Front end of a sealed servo motor, bolted to a machine. Z runs back from the mounting face, on the shaft axis; Y is up. Sizes in mm.

1. Machine: 130 square flange, pilot 110 h7 by 3 high, four 9 holes on a 145 circle, on the diagonals, for M8 screws from behind.
2. Frame: face at Z 16, bore 121 by 6 deep, M5 threads at X, Y (37, 58), (−58, 37), (−37, −58), (58, −37). Keep coolant out.
3. Bearing 62 by 16 from Z 6.5, clamped from behind by a plate with four M4 threads on a 70 circle, on the diagonals.
4. Shaft seal 45 by 7 from Z −2.7. Behind it, from Z 5 to 6.5, turns the shaft's circlip, 38.6 across its lugs; it is fitted from the front, before the seal.
5. Windings reach forward to Z 21, between radii 40 and 57.
6. Bearing load 1,520 N radial, 580 N axial; torque 21.6 N m.
7. No screw head may stand beyond the mounting face or pilot.

Yearly need: 20,000.

Ribs, bosses and pockets on both sides suit die casting in A380, with the fits turned afterwards. A 3.6 mm web joins the bearing boss to the rim, stiffened by eight ribs behind and four in front. It lies close to the mounting face, which leaves the room behind it to the windings.

The bearing boss ends at Z 22.25, 0.25 mm short of the bearing, so the plate clamps the ring and not the casting. A lip with a 42 mm bore parts the bearing from the seal and takes outward thrust.

The M5 heads sit 6 mm deep and end 1 mm below the mounting face. The M4 seats lie at Z 2.5; with a 1 mm sealing ring, the heads end 0.5 mm inside the pilot's face. The flange is 12 mm thick at the mounting holes, with pockets cored beside them to even out the metal. The spigot's groove squeezes a 1.5 mm O-ring by a fifth.

The model, in build123d:

```python
"""Front bracket."""

import math
from functools import cache
from build123d import *

def polar(radius, degrees):
    return (radius * math.cos(math.radians(degrees)), radius * math.sin(math.radians(degrees)))


SIDE = 130
STOCK = 0.6  # left on die castings where they are machined
DRAFT, CORE_DRAFT = 1.5, 3
ROOT_R, FLOOR_R = 0.8, 0.55  # inside corners of castings: at ribs and bosses, and in narrow pockets
LEAD_IN = 0.5
DIAGONALS = (45, 135, 225, 315)
CLEAR = {2.5: 2.7, 3: 3.4, 4: 4.5, 5: 5.5}
FLANGE_T, FLANGE_CORNER_D, FLANGE_EDGE_R = 12, 165, 5
PILOT_D, PILOT_H = 110, 3
MOUNT_PCD, MOUNT_HOLE = 145, 9
MOUNT_HOLES = [polar(MOUNT_PCD / 2, a) for a in DIAGONALS]
FRAME_AT = 16
FLAT_HALF = 42
RECESS_R = 12
FRONT_SEAT_D = 121
BOLT_OFF = 37
BOLT_OUT = 58
FRONT_BOLTS = [(BOLT_OFF, BOLT_OUT), (-BOLT_OUT, BOLT_OFF), (-BOLT_OFF, -BOLT_OUT), (BOLT_OUT, -BOLT_OFF)]
SPIGOT_L = 4.8
SPIGOT_PLAY = 0.04
GLAND_DEPTH = 1.2
GLAND_W = 2.15
GLAND_AT = 1.2
BEARING_6206 = (30, 62, 16)
H6 = 0.01
FRONT_BEARING_AT = 6.5
FRONT_BEARING_END = FRONT_BEARING_AT + BEARING_6206[2]
SEAL_OD = 45
SEAL_W = 7
SEAL_AT = -2.7
SEAL_STOP_D = 42
RETAINER_PCD = 70
RETAINER_NIP = 0.25
RETAINER_HOLES = [polar(RETAINER_PCD / 2, a) for a in DIAGONALS]
RETAINER_SEAT, RETAINER_CBORE = 2.5, 8.5
FRONT_BOLT_SEAT, FRONT_BOLT_CBORE = 6, 9.5
BASE = (Align.CENTER, Align.CENTER, Align.MIN)


def outline(points, plane=Plane.XY):
    """A closed figure through points; a third number rounds that corner."""
    if sum(a[0] * b[1] - b[0] * a[1] for a, b in zip(points, [*points[1:], points[0]])) < 0:
        points = points[::-1]
    with BuildSketch() as figure:
        Polygon(*[p[:2] for p in points], align=None)
        for radius in sorted({p[2] for p in points if len(p) == 3}):
            corners = [p[:2] for p in points if p[2:] == (radius,)]
            fillet([v for v in figure.vertices() if any(math.dist((v.X, v.Y), c) < 1e-4 for c in corners)], radius)
    return plane * figure.sketch.face()


def section(points):
    return outline(points, Plane.XZ)


def spigot_profile(seat_d, face, way):
    """A spigot with its O-ring groove, from the tip to the joint face; way is +1 if it points to the rear."""
    r = (seat_d - SPIGOT_PLAY) / 2
    floor = seat_d / 2 - GLAND_DEPTH
    steps = [(r - LEAD_IN, SPIGOT_L), (r, SPIGOT_L - LEAD_IN), (r, GLAND_AT + GLAND_W), (floor, GLAND_AT + GLAND_W), (floor, GLAND_AT), (r, GLAND_AT), (r, 0)]
    return [(x, face + way * z) for x, z in steps]


def facing_front(z):
    """The plane at z whose normal points to the front; X is kept, so Y is turned over."""
    return Plane((0, 0, z), x_dir=(1, 0, 0), z_dir=(0, 0, -1))


def turned_over(points):
    return [(x, -y) for x, y in points]


FRONT_BOSS_END = FRONT_BEARING_END - RETAINER_NIP
FRONT_WEB, FRONT_ROOM_R = (1, 4.6), 57.6
LOBE_POCKET = [(62.6, 8, 1.4), (62.6, 30.8, 1.5), (53.2, 30.8, 1.3)]
KIDNEY_R, KIDNEY_W, KIDNEY_ANGLE, CORNER_PIN, CORNER_CORE_L = 62.3, 5.4, 13, (46, 59.5), 9.4
SEAL_END = SEAL_AT + SEAL_W
FRONT_SPIGOT = spigot_profile(FRONT_SEAT_D, FRAME_AT, 1)
FRONT_BEARING_BORE = [((BEARING_6206[1] + H6) / 2 + LEAD_IN, FRONT_BOSS_END), ((BEARING_6206[1] + H6) / 2, FRONT_BOSS_END - LEAD_IN),
                      ((BEARING_6206[1] + H6) / 2, FRONT_BEARING_AT), (SEAL_STOP_D / 2, FRONT_BEARING_AT), (SEAL_STOP_D / 2, SEAL_END)]
FRONT_SEAL_BORE = [(SEAL_OD / 2 + 0.3, -PILOT_H), (SEAL_OD / 2, 1 - PILOT_H), (SEAL_OD / 2, SEAL_END), (SEAL_STOP_D / 2, SEAL_END)]
FRONT_PILOT = [(PILOT_D / 2 - LEAD_IN, -PILOT_H), (PILOT_D / 2, LEAD_IN - PILOT_H), (PILOT_D / 2, 0)]


@cache
def front_ribs():
    """Eight ribs behind the web, four in front, and four bosses for the retainer screws."""
    with BuildPart() as ribs:
        with BuildSketch(Plane.XY.offset(FRONT_WEB[1] - 1)):
            with PolarLocations(46, 8, 22.5):
                Rectangle(26, 3.6)
        extrude(amount=10, taper=CORE_DRAFT)
        with BuildSketch(Plane.XY.offset(FRONT_WEB[0] + 1)):
            with PolarLocations(39, 4):
                Rectangle(28, 3.6)
        extrude(amount=-4, taper=CORE_DRAFT)
        with Locations(*[(x, y, FRONT_WEB[1] - 1) for x, y in RETAINER_HOLES]):
            Cone(4.2, 3.6, FRONT_BOSS_END + STOCK - FRONT_WEB[1] + 1, align=BASE)
        with Locations(*[(x, y, -PILOT_H - STOCK) for x, y in RETAINER_HOLES]):
            Cone(6, 6.4, PILOT_H + STOCK + FRONT_WEB[0] + 1, align=BASE)
    return ribs.part


@cache
def front_cores():
    """Cored from the front: the counterbores, the leads of the retainer's holes, and pockets in the thick corners."""
    with BuildPart() as cores:
        with Locations(*[(x, y, -STOCK) for x, y in FRONT_BOLTS]):
            Cone(FRONT_BOLT_CBORE / 2 - 0.3, FRONT_BOLT_CBORE / 2 - 0.7, FRONT_BOLT_SEAT, align=BASE)
        with Locations(*[(x, y, -PILOT_H - STOCK) for x, y in RETAINER_HOLES]):
            Cone(RETAINER_CBORE / 2 - 0.3, RETAINER_CBORE / 2 - 0.6, PILOT_H + RETAINER_SEAT, align=BASE)
            Cone(CLEAR[4] / 2 - 0.1, CLEAR[4] / 2 - 0.8, 14, align=BASE)
        with BuildSketch(Plane.XY.offset(-STOCK)):
            for angle in DIAGONALS:
                SlotArc(Edge.make_circle(KIDNEY_R, start_angle=angle - KIDNEY_ANGLE / 2, end_angle=angle + KIDNEY_ANGLE / 2), KIDNEY_W)
        extrude(amount=CORNER_CORE_L, dir=(0, 0, 1), taper=CORE_DRAFT)
        fillet(cores.edges(Select.LAST).group_by(Axis.Z)[-1], 1.5)
        with Locations(*[(a * x, b * y, -STOCK) for x, y in (CORNER_PIN, CORNER_PIN[::-1]) for a in (1, -1) for b in (1, -1)]):
            Cone(2.4, 1.85, CORNER_CORE_L, align=BASE)
    return cores.part


@cache
def front_casting():
    nose, top, boss_top = -PILOT_H - STOCK, FRAME_AT + SPIGOT_L + STOCK, FRONT_BOSS_END + STOCK
    seat, bore, stop, pilot = FRONT_SEAT_D / 2 + STOCK, BEARING_6206[1] / 2 - STOCK, SEAL_STOP_D / 2 - STOCK, PILOT_D / 2 + STOCK
    with BuildPart() as casting:
        with BuildSketch(Plane.XY.offset(-STOCK)) as flange:
            Rectangle(SIDE, SIDE)
            Circle(FLANGE_CORNER_D / 2, mode=Mode.INTERSECT)
            fillet(flange.vertices(), FLANGE_EDGE_R)
        extrude(amount=FRAME_AT + 2 * STOCK, taper=DRAFT)
        with BuildSketch(Plane.XY.offset(FLANGE_T)):  # corner recesses behind the flange
            with GridLocations(2 * FLAT_HALF + 50, 2 * FLAT_HALF + 50, 2, 2):
                RectangleRounded(50, 50, RECESS_R)
        extrude(amount=FRAME_AT, taper=-CORE_DRAFT, mode=Mode.SUBTRACT)
        floors = casting.edges().filter_by_position(Axis.Z, FLANGE_T - 0.01, FLANGE_T + 0.01)
        fillet([e for e in floors if min(abs(e.center().X), abs(e.center().Y)) < FLAT_HALF + RECESS_R / 2], ROOT_R)
        for side in range(4):  # the lobes are cored under the frame's end
            for way in (1, -1):
                with BuildSketch(Plane.XY.offset(FRAME_AT + STOCK).rotated((0, 0, 90 * side))):
                    add(outline([(x, way * y, r) for x, y, r in LOBE_POCKET]))
                extrude(amount=FRONT_WEB[1] - 1 - FRAME_AT - STOCK, taper=CORE_DRAFT, mode=Mode.SUBTRACT)
                fillet(casting.edges(Select.LAST).group_by(Axis.Z)[0], FLOOR_R)
        with Locations(*[(-x, y, FRONT_WEB[1] - 1) for x, y in FRONT_BOLTS]):
            Cone(2.2, 2.9, FRAME_AT + STOCK - FRONT_WEB[1] + 1, align=BASE, mode=Mode.SUBTRACT)
        with Locations(*[(x, y, FRONT_WEB[1]) for x, y in FRONT_BOLTS]):
            Cone(CLEAR[5] / 2 - 0.8, CLEAR[5] / 2 - 0.15, FRAME_AT + STOCK - FRONT_WEB[1], align=BASE, mode=Mode.SUBTRACT)
        with Locations(*[(x, y, -STOCK) for x, y in MOUNT_HOLES]):  # cored, then drilled
            Cone(MOUNT_HOLE / 2 - 0.9, MOUNT_HOLE / 2 - 0.25, FLANGE_T + STOCK, align=BASE, mode=Mode.SUBTRACT)
        Cylinder(FRONT_ROOM_R + 0.1, SIDE, mode=Mode.SUBTRACT)
        revolve(section([(SEAL_OD / 2 - 0.3, nose), (26.5, nose), (26.9, FRONT_WEB[0], 1.5), (51.1, FRONT_WEB[0], 1.5), (51.5, nose),  # front recess
                         (pilot - 0.2, nose), (pilot, -STOCK, 0.6), (FRONT_ROOM_R + 1, -STOCK), (seat, FRAME_AT + STOCK), (seat - 0.25, top),
                         (FRONT_ROOM_R, top), (FRONT_ROOM_R - 0.65, FRONT_WEB[1], 1.2), (35.8, FRONT_WEB[1], 2), (35, boss_top),
                         (bore + 0.3, boss_top), (bore - 0.4, FRONT_BEARING_AT + STOCK, 0.8), (stop, FRONT_BEARING_AT + STOCK),
                         (stop - 0.2, SEAL_END - STOCK), (SEAL_OD / 2 - 0.75, SEAL_END - STOCK, 0.6)]), Axis.Z)
        add(front_ribs())
        fillet(casting.edges(Select.NEW), ROOT_R)
        add(front_cores(), mode=Mode.SUBTRACT)
    return casting.part


far = FLANGE_CORNER_D
with BuildPart() as bracket:
    add(front_casting())
    revolve(section([(0, -10), (far, -10), (far, 0), *FRONT_PILOT[::-1], *FRONT_SEAL_BORE, (0, SEAL_END)]), Axis.Z, mode=Mode.SUBTRACT)
    revolve(section([(0, SEAL_END), *FRONT_BEARING_BORE[::-1], (45, FRONT_BOSS_END), (45, FRONT_SPIGOT[0][1]), *FRONT_SPIGOT, (far, FRAME_AT), (far, 30), (0, 30)]), Axis.Z, mode=Mode.SUBTRACT)
    with Locations(facing_front(0)):
        with Locations(*MOUNT_HOLES):
            Hole(MOUNT_HOLE / 2)
        with Locations(*turned_over(FRONT_BOLTS)):
            CounterBoreHole(CLEAR[5] / 2, FRONT_BOLT_CBORE / 2, FRONT_BOLT_SEAT)
        with Locations(*RETAINER_HOLES):
            CounterBoreHole(CLEAR[4] / 2, RETAINER_CBORE / 2, RETAINER_SEAT)

result = bracket.part
```
